- Keeps fingers and tools off a row of low-voltage screw terminals, which must stay visible.
- Fits a bought six-pole barrier block. Seven barriers stand 20 mm high and span 61.2 mm end to end. Each is 10.5 mm wide over its top 3 mm and 9.8 mm wide below that; its top corners are chamfered 0.5 mm.
- Terminal screw heads reach 13.6 mm up; cables leave sideways at their level.
- A second block with the same cover runs parallel, 14 mm away centre to centre.
- Installers take it off and refit it by hand, without tools.
- Indoors, up to 40 °C. Flame-retardant material.
- 2,000 a year; no money for a mould.

The block already offers a grip: each barrier steps in by 0.35 mm a side under its top 3 mm. A springy channel can snap over that step, and a channel can be extruded and sawn, so no mould is needed. Clear flame-retardant polycarbonate shows the terminals and bends without cracking.

The wall is 0.6 mm. The lips are 9.5 mm apart, so each spreads 0.5 mm over the barrier and then still presses by 0.15 mm. If only the 3.7 mm leg bent, the strain would be 1.5 x 0.6 x 0.5 / 3.7² = 3.3%; the top bends too, so it is less. The lips flare at 23° to lead in.

The legs end 15 mm above the block's foot, over the screw heads, and the sides below stay open for the cables. At 12.6 mm wide, two covers side by side have 1.4 mm between them.

A length of 63 mm covers all the barriers. The ends are open, so the cover can slide; I accept that at these voltages.

CAD program (FreeCAD, mm):

```python
"""Output cover; z = 0 is the top of the barriers, 20 mm above the block's foot."""

import FreeCAD as App
import Part
from FreeCAD import Vector

SHIELD_L = 63
SHIELD = [(6.3, 0.6, 1.5), (6.3, -2.5, 0), (5.45, -3.75, 0), (5.95, -5, 0), (5.3, -5, 0), (4.75, -3.7, 0), (5.7, -2.35, 0), (5.7, 0, 0.9)]
SHIELD_SECTION = SHIELD[::-1] + [(-x, y, r) for x, y, r in SHIELD]

points = [Vector(-SHIELD_L / 2, x, y) for x, y, r in SHIELD_SECTION]
section = Part.Face(Part.makePolygon(points + points[:1]))
shield = section.extrude(Vector(SHIELD_L, 0, 0))

# round the long edges
for x, y, r in SHIELD_SECTION:
    if r:
        edges = [e for e in shield.Edges if e.CenterOfMass.isEqual(Vector(0, x, y), 1e-3)]
        shield = shield.makeFillet(r, edges)

result = shield
Part.show(result)
```
